- In a grinder's hollow column, a 4 kW motor rides up and down with the wheelhead. This part covers it and its hanging cables from behind; flat sheets cut to its outline close the top and bottom.
- Datum: column foot, mid-width, outer face of the flat back plate.
- The plate's opening is 380 mm wide and reaches from 135 to 1035 mm high.
- The plate's screws, 220 mm to each side, have 10.5 mm heads and must stay reachable.
- The motor's axis moves between 430 and 835 mm high. Its end stands 31 mm behind the plate, a fixed cable holder 198 mm.
- A coolant hose of 20 mm crosses from side to side, 965 mm high and 190 mm behind the plate.
- Warm air must get out; splashes from above must not get in.
- No load except a hand leaning on it. 200 a year.

The hood needs room for a moving motor, its cables and a hose, and a way out for warm air. I make it as a U of 1.5 mm DC01 with two bends, welded to the back plate and the end sheets. Plate and hood then come off together when the motor needs service.

It is 420 mm wide. That covers the opening by 20 mm at each side and leaves nearly 5 mm to the screw heads. Its depth of 238 mm leaves 38 mm behind the cable holder and 36 mm behind the hose. At 947 mm long it laps the opening at both ends.

Two columns of 14 louvres let the air out, from 542 to 894 mm high. Each opens about 4.5 x 68 mm, together 86 cm². They open downward, so water runs off over them. A standard louvre punch makes them all.

The hose passes through a 26 mm hole in each side, which leaves 3 mm all round for a rubber grommet.

CAD program (CadQuery, mm):

```python
"""Motor hood. The origin lies on the back plate's outer face, 580 above the column's foot; y points up, z to the rear."""

import cadquery as cq

THIN = 1.5
LOUVRE_W, LOUVRE_H, LOUVRE_OUT, LOUVRE_PITCH = 76, 15, 6, 26
HOOD_SIZE = (420, 950, 238)
HOSE_D = 20
HOOD_LOUVRES = [(x, 307 - LOUVRE_PITCH * k) for x in (-59, 59) for k in range(14)]  # air for the spindle motor
GROMMET_WALL = 3

wide, high, deep = HOOD_SIZE
length = high - 2 * THIN

# the bent sheet, with an inside radius of one thickness
inside = (
    cq.Workplane("XY")
    .box(wide - 2 * THIN, length, deep - THIN, centered=(True, True, False))
    .edges("|Y and >Z")
    .fillet(THIN)
)
hood = (
    cq.Workplane("XY")
    .box(wide, length, deep, centered=(True, True, False))
    .edges("|Y and >Z")
    .fillet(2 * THIN)
    .cut(inside)
)

# louvres pressed up from the sheet; they open toward -y
x, y, h = LOUVRE_W / 2, LOUVRE_H / 2, LOUVRE_OUT
slope = cq.Workplane("YZ").polyline([(-y, 0), (y, 0), (-y, h)]).close().extrude(x, both=True)
louvre = (
    cq.Workplane("XZ")
    .polyline([(-x, 0), (x, 0), (x - h, h), (h - x, h)])
    .close()
    .extrude(y, both=True)
    .intersect(slope)
)
louvres = (
    cq.Workplane("XY", origin=(0, 0, deep))
    .pushPoints(HOOD_LOUVRES)
    .eachpoint(lambda loc: louvre.val().moved(loc))
)
hood = hood.union(louvres).cut(louvres.translate((0, 0, -THIN)))

# the coolant hose crosses behind the motor
hose_way = (
    cq.Workplane("YZ", origin=(0, 385, 190))
    .circle(HOSE_D / 2 + GROMMET_WALL)
    .extrude(wide / 2, both=True)
)
hood = hood.cut(hose_way)

result = hood
```
